- In a therapy robot's arm, a hand-turned Tr 10 × 2 steel screw sets the upper-arm length. This part joins the screw to the sliding link.
- Link: 10 mm aluminium plate with a straight edge. Two M4 threads, 12 mm deep and 30 mm apart, enter that edge at mid-thickness.
- Datum: link edge, its inner face, and the midpoint between the threads.
- Screw axis: parallel to the edge, 21.5 mm out and 9 mm above the inner face's plane.
- A fixed plate lies in that plane, and the part slides across it.
- At the shortest setting, the screw's gearbox comes to 13 mm above the midpoint. It occupies 12.5 to 30.5 mm out from the edge.
- Load along the screw: about 80 N when hanging; the jack is rated at 1 kN.
- Slow hand adjustment, little lubrication. 100 a year.

The nut must run on a steel screw with little grease, so I mill it from C360 brass, which slides well and cuts easily.

A T shape solves the space problem. The 44 × 6 mm foot spreads the two M4 screws along the link's edge. The neck is only 16 mm long, which leaves 5 mm to the gearbox at the shortest setting.

Sixteen millimetres holds eight turns of thread. At the jack's full 1 kN, the pressure is 1,000 / (π × 9 × 1 × 8) = 4.4 MPa.

The body is 17 mm thick and starts 0.5 mm above the link's inner face, so it clears the fixed plate. That also centres the screw, with 3.5 mm of brass on both sides of the thread's 10 mm diameter; 2.5 mm remains at the outer end. The thread is drilled and tapped in a jig, square to the neck, so the screw does not bind.

CAD program (FreeCAD, mm):

```python
"""Length nut. Its foot lies on the elbow link's rear edge at x = 0."""

import FreeCAD as App
import Part
from FreeCAD import Vector

CLEARANCE = {2.5: 2.9, 3: 3.4, 4: 4.5, 5: 5.5, 6: 6.6, 8: 9, 10: 11}
ELBOW_LINK_T = 10
ELBOW_W = 87
JACK_AT = (65, -72)
JACK = (18, 32, 18)
SPINDLE_D = 10
NUT = (16, 17)
NUT_FOOT = (44, 6)
NUT_WALL = 2.5
NUT_LIFT = 0.5
NUT_SCREWS = (-15, 15)


def symmetric(half):
    """The corners of an outline that is symmetric about X, from those of one half."""
    return half + [(x, -y) for x, y in reversed(half)]


NUT_REACH = JACK_AT[0] - ELBOW_W / 2

(length, thickness), (foot, foot_t), end = NUT, NUT_FOOT, NUT_REACH + SPINDLE_D / 2 + NUT_WALL

corners = symmetric([(0, -foot / 2), (foot_t, -foot / 2), (foot_t, -length / 2), (end, -length / 2)])
points = [Vector(x, y, NUT_LIFT) for x, y in corners]
nut = Part.Face(Part.makePolygon(points + points[:1])).extrude(Vector(0, 0, thickness))

# Inner corners between foot and body
inner = [
    e for e in nut.Edges
    if abs(e.CenterOfMass.x - foot_t) < 1e-4 and abs(abs(e.CenterOfMass.y) - length / 2) < 1e-4
]
nut = nut.makeFillet(3, inner)

# Screw holes through the foot
for y in NUT_SCREWS:
    nut = nut.cut(Part.makeCylinder(CLEARANCE[4] / 2, foot_t, Vector(0, y, ELBOW_LINK_T / 2), Vector(1, 0, 0)))

# Spindle hole across the body
nut = nut.cut(Part.makeCylinder(SPINDLE_D / 2, length, Vector(NUT_REACH, -length / 2, JACK[2] / 2), Vector(0, 1, 0)))

result = nut
Part.show(result)
```
